- Carries a pusher motor at the tail of a survey drone and holds the sensor that reads its shaft angle. Motor and firewall come off together.
- Datum: the motor's mounting face, on the shaft axis; depths run forward into the tail.
- Motor: four M3 threads in a cross at 45°, one pair 25 mm apart, the other 19 mm. Four air holes at 12.5 mm radius, level and upright; three 2.5 mm leads pass through one.
- Rotating magnet cup on the shaft: 8.9 mm across to 2.2 mm depth, then 7.9 mm to 4.7 mm.
- Sensor: 8 mm across, 3 mm long, 2.0 ± 0.5 mm from the magnet, shielded from dirt.
- Tail end: round, 42 mm outside; the firewall may reach 30 mm in.
- Thrust 17 N forward, torque 0.28 N·m, motor heat, vibration.
- 100 a year.

Heat and vibration loosen screws in plastic, so creep under the motor's screws is the thing to design out. The plate is sintered PA12, 4.6 mm thick, with 5 mm holes for brass sleeves 4.0 mm long. Under the washers it is then spot-faced to 4.1 mm: each screw squeezes the nylon by 0.1 mm and then bears on brass.

The firewall plugs 13 mm deep into the tail, with a skirt 1.6 mm thick. Its rim takes the thrust, under 0.2 MPa. At the top a tongue runs 27 mm forward and carries two M3 inserts in line, so two screws free the whole drive. Its sides take the torque, 16 N at 17.5 mm radius: with 0.15 mm of play all round they meet the tail after 0.5° of turn, and the flat at the bottom, which backs them up, after 1.3°.

The sensor sits in a central boss. A 1 mm floor keeps dirt off it and leaves 1 mm of air to the magnet, 2.0 mm in all. The bore clears the spinning cup by 0.55 mm. Three 6.5 mm openings pass leads and air; the tongue takes the fourth place.

The model, in FreeCAD:

```python
"""Firewall. The origin is on the motor's mounting face; z points aft, so depths are negative, and y points up."""

import math

import FreeCAD as App
import Part
from FreeCAD import Vector

RIB = 1.2
FIT, LEAD_IN = 0.3, 0.4  # play of a printed bore or pocket; chamfer at its mouth
MOTOR_HOLES = [
    (pitch / 2 * math.cos(math.radians(45 + 90 * k)), pitch / 2 * math.sin(math.radians(45 + 90 * k)))
    for k, pitch in enumerate((25, 19, 25, 19))
]  # 19 x 25 pattern of 35-series outrunners
MOTOR_VENTS = 12.5
FIREWALL_D = 37.6
FIREWALL_THICK = 4.6
FIREWALL_FLAT = 1.2
MOTOR_SLEEVE, MOTOR_SEAT = (5, 3.2, 4), (8, 4.1)  # knurled sleeves, and the wall as spot-faced: each screw squeezes the nylon by 0.1 and then bears on brass
PLUG_LENGTH, PLUG_WALL, PLUG_SCREWS, PLUG_TONGUE = 13, 1.6, (-8, -22), 27  # the firewall plugs into the tail, under two screws in line
SHAFT_COLLAR, MAGNET, ENCODER = (7, 1.2), (6, 2.5), (8, 3)  # diameter and length of each
HOLDER_FLOOR = 1
SHAFT_HOLE, HOLDER_ROOM = 9, (10, 3)  # the firewall's bore, and its counterbore round the holder's skirt
ENCODER_GAP, ENCODER_FLOOR, ENCODER_BOSS = 2, 1, 10.6  # from magnet to encoder, with the pocket's floor in it; the boss stands between the washers' seats
ENCODER_Z = -SHAFT_COLLAR[1] - HOLDER_FLOOR - MAGNET[1] - ENCODER_GAP
FIREWALL_INSERTS = [Vector(0, FIREWALL_D / 2 - 0.1, z) for z in PLUG_SCREWS]
DOWN = Vector(0, 0, -1)


def hanging(diameter, length, x=0, y=0, z=0):
    """A cylinder that runs down from a point."""
    return Part.makeCylinder(diameter / 2, length, Vector(x, y, z), DOWN)


def flare(z, size):
    """The lead-in of a bore that opens downwards at a height."""
    depth = LEAD_IN + 0.1
    return Part.makeCone(size / 2 - 0.1, size / 2 + LEAD_IN, depth, Vector(0, 0, z + depth), DOWN)


INSERT_HOLE, INSERT_LENGTH, BOSS = 4, 4, 9  # M3 heat-set inserts


def insert_hole(place, depth):
    return Part.makeCylinder(INSERT_HOLE / 2, depth + 3, place - Vector(0, depth, 0), Vector(0, 1, 0))


def firewall_outline(grow=0, z=0):
    r = FIREWALL_D / 2 + grow
    y = -FIREWALL_D / 2 + FIREWALL_FLAT - grow  # a flat backs up the tongue against the motor's torque
    x = math.sqrt(r**2 - y**2)
    right, top, left = Vector(x, y, z), Vector(0, r, z), Vector(-x, y, z)
    arc = Part.Arc(right, top, left).toShape()
    flat = Part.LineSegment(left, right).toShape()
    return Part.Face(Part.Wire([arc, flat]))


def chamfer_end(shape, z, size):
    """Chamfers the edges of the end face at a height."""
    edges = [e for e in shape.Edges if abs(e.BoundBox.ZMin - z) < 0.01 and abs(e.BoundBox.ZMax - z) < 0.01]
    return shape.makeChamfer(size, edges)


def firewall_tongue():
    """It runs forward under the spine and carries both inserts."""
    y = FIREWALL_D / 2 - INSERT_LENGTH - RIB
    block = Part.makeBox(BOSS, FIREWALL_D - y, 40, Vector(-BOSS / 2, y, -40))
    tongue = firewall_outline().extrude(Vector(0, 0, -PLUG_TONGUE)).common(block).Solids[0]
    return chamfer_end(tongue, -PLUG_TONGUE, 0.5)


wall = firewall_outline().extrude(Vector(0, 0, -PLUG_LENGTH))
wall = chamfer_end(wall, -PLUG_LENGTH, 0.5)
wall = wall.cut(firewall_outline(-PLUG_WALL, -FIREWALL_THICK).extrude(Vector(0, 0, -PLUG_LENGTH)))
wall = wall.fuse(firewall_tongue()).removeSplitter()

for place in FIREWALL_INSERTS:
    wall = wall.cut(insert_hole(place, INSERT_LENGTH + 2))
for x, y in MOTOR_HOLES:
    wall = wall.cut(hanging(MOTOR_SLEEVE[0], PLUG_LENGTH, x, y))
    wall = wall.cut(hanging(MOTOR_SEAT[0], FIREWALL_THICK, x, y, -MOTOR_SEAT[1]))

wall = wall.fuse(hanging(ENCODER_BOSS, ENCODER[1] - ENCODER_Z)).removeSplitter()
wall = wall.cut(hanging(SHAFT_HOLE, -ENCODER_Z - ENCODER_FLOOR))
wall = wall.cut(hanging(*HOLDER_ROOM))
wall = wall.cut(hanging(ENCODER[0] + FIT, ENCODER[1], z=ENCODER_Z))
wall = wall.cut(flare(ENCODER_Z - ENCODER[1], ENCODER[0] + FIT))

for x, y in ((-MOTOR_VENTS, 0), (0, -MOTOR_VENTS), (MOTOR_VENTS, 0)):  # for the leads and the air
    wall = wall.cut(hanging(6.5, PLUG_LENGTH, x, y))

result = wall.removeSplitter()
Part.show(result)
```
